We need a cover for the belt motor that stands out of the side of a robot's elbow. Take the housing's flat side face as datum, with the centre of its opening as origin.

A lip 134.2 × 129.2 mm, corners 6 mm, stands 13 mm out of the face. A foam seal lies round it and must be squeezed to 2 mm. The lip has eight M4 threads, 7.5 mm out from the face: two in each upright side, 52.5 mm above and below centre, and two each in top and bottom, 50 mm either side of centre.

The motor and its plate reach 59.4 mm out, and 2 mm more when the belt is tightened. They lie within 62 mm of centre lengthwise and 38 mm up or down. Expect splashes, dust and knocks in transport. 800 a year.

The cover is a deep box that slips over the lip, moulded in ABS with 2.5 mm walls. It is 140 × 135 mm at the rim, which leaves 0.4 mm of play round the lip there and 0.2 mm at the lip's end. It stands 63 mm high and starts 2 mm off the face, on the squeezed foam. Its inside therefore reaches 62.5 mm from the face, 1.1 mm past the motor plate at its outermost setting. A moulding this deep varies by some 0.3 mm, and the screws' play in their holes lets it sit another 0.25 mm lower, so that at worst 0.55 mm is left. A cover 62 mm high would have only 0.1 mm to spare and could rest on the plate. Knocks would then reach the motor, and a cover 0.3 mm too shallow would squeeze the 3 mm foam only to 2.2 mm.

The walls draft by 1.1° so that the moulding leaves a straight-pull tool. Above an 11 mm skirt the lower side slopes in by 16°, which still clears the motor plate. Outer top edges are rounded 4 mm and inner ones 1.5 mm, so the wall stays even.

The eight 4.5 mm holes go through the skirt, across the direction of pull. Moulding them would need slides on all four sides. At 800 a year, drilling them in a jig is simpler.

The part in FreeCAD (millimetres):

```python
"""J4 motor cover. The origin is the centre of its rim, 2 mm off the housing's face; z points away from the housing and y down."""

import math
import FreeCAD as App
import Part
from FreeCAD import Vector

DRAFT = 1.1
COVER_WALL = 2.5
FOAM_SQUEEZED = 2
CLEARANCE = {3: 3.4, 4: 4.5, 5: 5.5, 6: 6.6, 8: 9, 10: 11, 12: 14}
ELBOW_R, ELBOW_REAR, ELBOW_TOP, ELBOW_FLOOR = 69, 72, 191, 56
SKIRT = 11
WAYS = {"+X": Vector(1, 0, 0), "-X": Vector(-1, 0, 0), "+Y": Vector(0, 1, 0), "-Y": Vector(0, -1, 0)}


def facing(way, x=0, y=0, z=0):
    """A seat: a face at x, y, z that looks the given way."""
    return Vector(x, y, z), WAYS[way]


def grid(w, h, x=0, y=0):
    return [(x + i * w / 2, y + j * h / 2) for i, j in ((-1, -1), (1, -1), (1, 1), (-1, 1))]


SIDE_COVER, SIDE_COVER_H, SIDE_COVER_LEAN = (ELBOW_R + ELBOW_REAR - 1, ELBOW_TOP - ELBOW_FLOOR), 65, 16


def skirt_seats(size, all_round):
    """Where screws go through the skirt of a cover into the lip under it."""
    sides = [facing("+X" if x > 0 else "-X", x, y, SKIRT / 2) for x, y in grid(size[0] - 0.1, size[1] - (30 if all_round else 48))]
    return sides + [facing("+Y" if y > 0 else "-Y", x, y, SKIRT / 2) for x, y in grid(size[0] - 40, size[1] - 0.1) if all_round]


SIDE_SKIRT = skirt_seats(SIDE_COVER, True)


def span(x0, x1, y0, y1, z, radius):
    """A rectangular wire at height z with rounded corners."""
    up = Vector(0, 0, 1)
    a0, a1, b0, b1 = x0 + radius, x1 - radius, y0 + radius, y1 - radius
    return Part.Wire([
        Part.makeLine(Vector(a0, y0, z), Vector(a1, y0, z)),
        Part.makeCircle(radius, Vector(a1, b0, z), up, 270, 360),
        Part.makeLine(Vector(x1, b0, z), Vector(x1, b1, z)),
        Part.makeCircle(radius, Vector(a1, b1, z), up, 0, 90),
        Part.makeLine(Vector(a1, y1, z), Vector(a0, y1, z)),
        Part.makeCircle(radius, Vector(a0, b1, z), up, 90, 180),
        Part.makeLine(Vector(x0, b1, z), Vector(x0, b0, z)),
        Part.makeCircle(radius, Vector(a0, b0, z), up, 180, 270),
    ])


def drill(seat, d, depth, above=0):
    point, way = seat
    return Part.makeCylinder(d / 2, depth + above, point + way * above, way * -1)


size = SIDE_COVER
depth = SIDE_COVER_H
skirt = SIDE_SKIRT
lean = SIDE_COVER_LEAN


def shell(inset):
    w, h, top = size[0] / 2 - inset, size[1] / 2 - inset, depth - FOAM_SQUEEZED - inset
    levels = [(z, z * math.tan(math.radians(DRAFT)), max(z - SKIRT, 0) * math.tan(math.radians(lean))) for z in (0, SKIRT, top)]
    sections = [span(d - w, w - d, d - h, h - d - slope, z, 6 + COVER_WALL - inset - d) for z, d, slope in levels]
    body = Part.makeLoft(sections, True, True).removeSplitter()
    top_face = max(body.Faces, key=lambda f: f.CenterOfMass.z)
    return body.makeFillet(4 - inset, top_face.Edges)


cover = shell(0).cut(shell(COVER_WALL))
for seat in skirt:
    cover = cover.cut(drill(seat, CLEARANCE[4], 4, above=1))

result = cover.removeSplitter()
Part.show(result)
```
